Six arms plug into a drone's body by a taper, and a key keeps each arm from turning there. The ring you design pulls one arm home and holds it, and crews undo it in the field, often with cold hands.

Measure along the arm, outward from the end of the body's stub.
- The stub's nose has an outside thread, M85 x 1.5, from 0.2 to 4.6 mm.
- The arm has a flange to push on, 83.1 mm in diameter, from 6 to 9 mm.
- Beyond it the arm's painted skin is 80 mm in diameter. The ring must slide back over this skin during assembly.
- Rivet heads stand proud from 16 mm onward.

Full thrust bends the joint with 23 N·m, so the ring should hold about 1.2 kN. It must not work loose from vibration. Rain and grit are normal. Yearly need: 1,200.

It is a union nut, turned and threaded from aluminium 6061-T6 tube, anodised and painted white outside.

The thread runs from 0 to 6 mm, followed by a relief of 85.4 mm over the flange, where the threading tool runs out. A 2 mm lip then pushes on the flange. Its bore is 80.8 mm, which clears the skin by 0.4 mm all round. With its edge chamfered, the lip bears on about 220 mm² of flange, so 1.2 kN presses with only about 5.5 MPa. The ring can stay thin: 88 mm outside, 11 mm long, well short of the rivets.

For cold hands, six round lugs stand 3 mm proud. Fingers spin the ring by them, but 1.2 kN takes about 16 N·m at a friction of 0.15, more than cold fingers give. So a hook spanner on the lugs does the last pull and the first loosening. The blank starts with a collar, which is milled away between the lugs.

One lug gives enough depth for an M2.5 thread at 7.5 mm. Its set screw bears on the arm's flange and locks the ring.

CAD program (OpenSCAD, mm):

```openscad
// Joint ring. A union nut, M85 x 1.5, with a relief before its lip.

$fn = 360;

RING_D = 88;
RING_W = 11;
RING_LIP = 2;
RING_PLAY = 0.4;  // its lip clears the arm's skin, and slides back over it
LUGS = 6;  // for the fingers or a hook spanner
LUG_R = 3;
LUG_BLEND = 2.5;
LUG_Z = [4, 10];
LOCK_D = 2.5;  // a set screw in one lug locks the ring on the arm's flange
LOCK_Z = 7.5;
THREAD_D = 85;
ROOT_D = 80;  // the arm's skin, over which the ring slides back during assembly
FLANGE_Z = 6;
FLANGE_END = RING_W - RING_LIP;
RING_RELIEF_D = THREAD_D + 0.4;
RING_LIP_D = ROOT_D + 2 * RING_PLAY;
FOOT_CHAMFER = 0.6;
TOP_CHAMFER = 0.8;
INNER_CHAMFER = 0.3;
eps = 0.01;

module ring_section() {
    polygon([
        [THREAD_D / 2 + INNER_CHAMFER, 0],
        [RING_D / 2 - FOOT_CHAMFER, 0],
        [RING_D / 2, FOOT_CHAMFER],
        [RING_D / 2, RING_W - TOP_CHAMFER],
        [RING_D / 2 - TOP_CHAMFER, RING_W],
        [RING_LIP_D / 2, RING_W],
        [RING_LIP_D / 2, FLANGE_END + INNER_CHAMFER],
        [RING_LIP_D / 2 + INNER_CHAMFER, FLANGE_END],
        [RING_RELIEF_D / 2, FLANGE_END],
        [RING_RELIEF_D / 2, FLANGE_Z],
        [THREAD_D / 2, FLANGE_Z],
        [THREAD_D / 2, INNER_CHAMFER]
    ]);
}

// One lug, blended into the ring's outline by arcs that touch both circles.
module lug() {
    r = RING_D / 2;
    to_blend = r + LUG_BLEND;
    a = acos((pow(to_blend, 2) + pow(r, 2) - pow(LUG_R + LUG_BLEND, 2)) / (2 * to_blend * r));
    x = to_blend * cos(a);
    y = to_blend * sin(a);

    difference() {
        union() {
            translate([r, 0]) circle(LUG_R);
            difference() {
                polygon([[0, 0], [x, -y], [r, 0], [x, y]]);
                for (side = [-1, 1])
                    translate([x, side * y]) circle(LUG_BLEND);
            }
        }
        circle(r - 1);
    }
}

difference() {
    union() {
        rotate_extrude() ring_section();
        for (i = [0 : LUGS - 1])
            rotate([0, 0, i * 360 / LUGS])
                translate([0, 0, LUG_Z[0]])
                    linear_extrude(LUG_Z[1] - LUG_Z[0]) lug();
    }
    translate([RING_D / 2 - LUG_R, 0, LOCK_Z])
        rotate([0, 90, 0])
            cylinder(d = LOCK_D, h = 2 * LUG_R + eps);
}
```
